On a fixed 30 mm axle that sticks out of a steel hull wall, a track sprocket turns on 6206 bearings. Something must hold the first bearing off the wall.

From the wall's outer face, the bearing's inner ring starts at 7.5 mm. The inner ring is about 40 mm across at its face; the outer ring and the hub turn right beside it and mustn't be touched. A bolt in the axle's end clamps the whole stack against the wall with up to 25 kN. The part stands still, in mud and water. There are two in each machine, so 400 a year.

This is a plain ring, turned from free-cutting steel bar and zinc plated against the wet.

The length is the 7.5 mm gap. The bore is 30.3 mm, so it slides over the axle even after plating. The outside diameter is the real choice. It should be large, to spread the clamp load, but must stay within the 40 mm of the inner ring or it would rub on the turning side. I take 38 mm. Less the broken edges, each face then has 378 mm², and 25 kN gives about 66 MPa, which mild free-cutting steel bears without creeping. The outer edges are broken by 0.3 mm so that no burr lifts the bearing off square.

The part in FreeCAD (millimetres):

```python
"""Axle spacer."""

import FreeCAD as App
import Part
from FreeCAD import Vector

HULL_Y = 245
CHAIN_Y = 255.5
CHAIN_WHEEL_T = 6
AXLE_D = 30
HUB_START = CHAIN_Y - CHAIN_WHEEL_T / 2


def section(points):
    """A half section in XZ, to be revolved about Z."""
    corners = [Vector(x, 0, z) for x, z in points]
    return Part.Face(Part.makePolygon(corners + corners[:1]))


RING_EDGE = 0.3


def barrel(d, start, end, edge):
    """Half section of a cylinder with both edges broken."""
    return [(d / 2 - edge, start), (d / 2, start + edge), (d / 2, end - edge), (d / 2 - edge, end)]


d, bore, length = 38, AXLE_D + 0.3, HUB_START - HULL_Y
ring = section([(bore / 2, 0), *barrel(d, 0, length, RING_EDGE), (bore / 2, length)])

result = ring.revolve(Vector(0, 0, 0), Vector(0, 0, 1), 360)
Part.show(result)
```
